- Rounds off the left part of a water chiller's top front edge and holds the filler cap. The cabinet contains mains wiring.
- Datum: x rearward from the side covers' front edge, y leftward from the centre, z from the floor.
- Cap: 118 across, on a vertical axis at x 57, y 149, seated at z 983.5. Its thread is 92 x 3 and its threaded rim ends 14 down. It is turned by hand.
- Below it is the tank's funnel: a cup of bore 107, floor at z 964.5, rim at z 976. The tank may sit up to 5 off in any direction. A foam ring, 110 x 96 x 11, closes the gap.
- Support: a rail with its top at z 959.5, ending at y 70, with M4 threads at x 81, y −34 and 11.
- The front panel, face at x −16, has a level slot at y 125 to 173, open up to z 907. 
- The left cover has its top at z 980, 1.2 thick and starting at x 62 (the right cover's top carries on alike from y 0), its side at y 242, a corner of radius 60 about x 60, z 905, and a hole of 143 round the cap's axis. The next moulding starts at y −62.5.
- Splashes of water and glycol; rooms to 35 °C.
- 1,500 a year.

The cap's thread, its seat and a curved shell in one piece call for injection moulding. I use ABS V0, a flame-retardant grade, because the part closes a cabinet with mains wiring. Walls are 2.5, with 0.75° of draft on cheek, ribs and spout.

The cap screws into a spout on this part, not into the tank, so the tank's scatter can't push the cap out of line with its collar. The spout is 97 outside and ends at z 969.5. That leaves 5 to the funnel's cup at the side and below, and the seat's underside is 5 above a rim at z 976. A foam ring of 110 x 96 x 11, which sits on the spout and slides in the cup, is 7 thick, so it closes the gap only while the tank sits within 2 of the cap's axis: at 5 off, the far side is 10 wide and stays open by 3, and the near side leaves the foam no room. So I ask the designer of the funnel and its foam ring for a flat ring instead, 124 x 96 x 2, and for a cup's rim 1 lower, at z 975, which is 6 below the seat. The flat ring is pushed onto the spout's lower end, and the rim lifts it as this part goes on; it grips the spout, lies on the cup's rim and still reaches over that rim all round at 5 off. With the tank 5 high, 1 is left between rim and seat, which squeezes the foam by half; with the tank 5 low, the rim is at z 970, still 0.5 above the spout's end, so the ring meets it. This part suits both: its spout is 1 wider than the ring's bore, and its seat is flat underneath, where the rim can press the foam. The cap lies in a recess 1.5 deep and 119.5 wide. Its thread, 14 long at a pitch of 3, opens in about five turns.

The lower edge dips to z 884 in front of the panel. It covers the open end of the level slot.

The foot rests on the rail, with four ribs 1.8 thick tying it to the shell. They are thinner than the wall, to limit sink marks.

CAD program (CadQuery, mm):

```python
"""Fill bezel."""

import math
import cadquery as cq

HALF = 242
TOP = 980
COVER_T = 1.2
FRONT_X = -16
BROW = 907
CORNER_R = 60
TOP_X = 62
TOP_RAIL = 959.5
RAIL_END = 88
WALL, BEZEL_TOP, BEZEL_NOSE, CHEEK = 2.5, 983, -20, 240.5
BEZEL_SPLIT, BEZEL_STEP, BEZEL_DIP = -62, 57, 884
FILL_WEB = (60, 62.4, 59.5)
DRAFT = 0.75
LEAN = math.tan(math.radians(DRAFT))
FILL_X, FILL_Y, COLLAR_R, COLLAR_TOP, COLLAR_DRAFT = 57, 149, 70, 985, 8
CAP_D = 118
CAP_SEAT = 983.5
CAP_THREAD = 92
SPOUT_D, SPOUT_L = CAP_THREAD + 2 * WALL, 14  # the cap screws into the bezel's spout
FILL_SPAN = (BEZEL_SPLIT, 68)
FILL_RIBS = (-58, -20, 20, 60)
FILL_SCREWS = (-34, 11)
BEZEL_SCREW_X = 81


def side(y):
    """Sketches in (x, z); extrudes toward -y."""
    return cq.Workplane("XZ", origin=(0, y, 0))


def across(x):
    """Sketches in (y, z); extrudes toward +x."""
    return cq.Workplane("YZ", origin=(x, 0, 0))


def level(z):
    return cq.Workplane("XY", origin=(0, 0, z))


def block(xs, ys, zs):
    corner = (xs[0], ys[0], zs[0])
    return cq.Workplane("XY", origin=corner).box(*(b - a for a, b in (xs, ys, zs)), centered=False)


def rounds(z, d, depth, taper):
    """A tapered boss on the axis of the filler, d wide at z; it narrows along the depth."""
    r, height = d / 2, abs(depth)
    end = r - height * math.tan(math.radians(taper))
    cone = cq.Solid.makeCone(r, end, height, cq.Vector(FILL_X, FILL_Y, z), cq.Vector(0, 0, depth))
    return cq.Workplane(obj=cone)


def bezel_section(y, nose, top, inset=0):
    foot = 875 - inset
    return (
        side(y)
        .moveTo(FILL_X, top - inset)
        .ellipseArc(FILL_X - nose - inset, top - BROW - inset, 90, 180)
        .lineTo(nose + inset - (BROW - foot) * LEAN, foot)
        .lineTo(TOP_X, foot)
        .lineTo(TOP_X, top - inset)
        .close()
    )


def drafted_end(body, y):
    """Cuts away what lies beyond y, with draft along the upward pull."""
    low, high = 850, 1000
    beyond = (
        across(-100)
        .polyline([
            (y - (low - BROW) * LEAN, low),
            (y + 50, low),
            (y + 50, high),
            (y - (high - BROW) * LEAN, high),
        ])
        .close()
        .extrude(300)
    )
    return body.cut(beyond)


def bezel_rim(body):
    """Adds the rim over the cover's corner, and trims the bezel to that corner and to the panel."""
    gap, centre = 0.3, (CORNER_R, BROW - 2)
    ys = (HALF - 3.5, HALF)
    rim = (
        side(HALF)
        .moveTo(*centre)
        .circle(CORNER_R + 3)
        .extrude(3.5)
        .union(block((TOP_X - 3, TOP_X), ys, (BROW, BEZEL_TOP)))
        .intersect(block((TOP_X - 100, TOP_X), ys, (BROW, BROW + 100)))
    )
    corner = side(HALF).moveTo(*centre).circle(CORNER_R + gap).extrude(2 * HALF)
    return (
        body.union(rim)
        .cut(block((FRONT_X - gap, 150), (-HALF, HALF), (860, BROW + gap)))
        .cut(corner)
    )


def bezel_flange(body, span, web, screws, ribs):
    """The ribbed flange that lies on the top rail; web is the x of its wall: front and rear of the foot, and front of the head."""
    (toe, heel, head), sole, under = web, TOP_RAIL + WALL, BEZEL_TOP - WALL / 2
    flange = (
        side(span[1])
        .polyline([
            (toe, TOP_RAIL),
            (RAIL_END, TOP_RAIL),
            (RAIL_END, sole),
            (heel, sole),
            (TOP_X, TOP - 1.5),
            (TOP_X, under),
            (head, under),
        ])
        .close()
        .extrude(span[1] - span[0])
    )
    body = body.union(flange)
    tip = 0.9 - (TOP - sole) * LEAN
    for y in ribs:
        drafted = (
            across(50)
            .polyline([(y - 0.9, sole), (y + 0.9, sole), (y + tip, TOP), (y - tip, TOP)])
            .close()
            .extrude(50)
        )
        rib = (
            side(y + 0.9)
            .polyline([
                (heel - 1, sole),
                (RAIL_END, sole),
                (RAIL_END - 2, TOP - 5),
                (74, TOP - COVER_T),
                (TOP_X - 1, TOP - COVER_T),
            ])
            .close()
            .extrude(1.8)
            .intersect(drafted)
        )
        body = body.union(rib)
    slots = (
        level(TOP_RAIL)
        .pushPoints([(BEZEL_SCREW_X + 10, y) for y in screws])
        .slot2D(20 + 4.5, 4.5)
        .extrude(WALL)
    )
    return body.cut(slots)


def fill_body(inset):
    """The fill bezel's outside, or with inset its hollow: a plain length, a swelling and the collar."""
    swell, height = [(BEZEL_STEP + inset, BEZEL_NOSE - 1.5), (FILL_Y, BEZEL_NOSE - 6), (HALF, BEZEL_NOSE - 1.5)], 60
    collar = COLLAR_R - inset * 0.85
    sections = [bezel_section(y, nose, BEZEL_TOP + 1, inset).val() for y, nose in swell]
    body = drafted_end(cq.Workplane(obj=cq.Solid.makeLoft(sections)), CHEEK - inset)
    plain = bezel_section(BEZEL_STEP + 5, BEZEL_NOSE, BEZEL_TOP, inset).extrude(BEZEL_STEP + 5 - BEZEL_SPLIT)
    return body.union(plain).union(rounds(COLLAR_TOP - inset, 2 * collar, -height, -COLLAR_DRAFT))


bezel = (
    fill_body(0)
    .cut(fill_body(WALL))
    .cut(block((TOP_X, 150), (0, HALF), (860, TOP - 4)))
    .edges(">Z")
    .fillet(0.5)
)

# Seat of the cap, and the threaded spout under it
bezel = (
    bezel.union(rounds(CAP_SEAT, CAP_D + 1.5 + 2 * WALL, -WALL, 2))
    .cut(rounds(COLLAR_TOP, CAP_D + 1.5, CAP_SEAT - COLLAR_TOP, 2))
    .union(rounds(CAP_SEAT - SPOUT_L, SPOUT_D, SPOUT_L - WALL, -DRAFT))
    .copyWorkplane(level(CAP_SEAT))
    .pushPoints([(FILL_X, FILL_Y)])
    .cskHole(CAP_THREAD, CAP_THREAD + 1.6, 90, depth=SPOUT_L)
)

# The lower edge dips over the level slot
dip = (
    across(-40)
    .moveTo(BEZEL_STEP, 893)
    .threePointArc((FILL_Y, BEZEL_DIP), (HALF, 893))
    .lineTo(HALF, 860)
    .lineTo(BEZEL_SPLIT, 860)
    .lineTo(BEZEL_SPLIT, BROW)
    .lineTo(BEZEL_STEP, BROW)
    .close()
    .extrude(60)
)
bezel = bezel.cut(dip)
bezel = bezel_rim(bezel)
bezel = drafted_end(bezel, HALF)
bezel = bezel_flange(bezel, FILL_SPAN, FILL_WEB, FILL_SCREWS, FILL_RIBS)

result = bezel
```
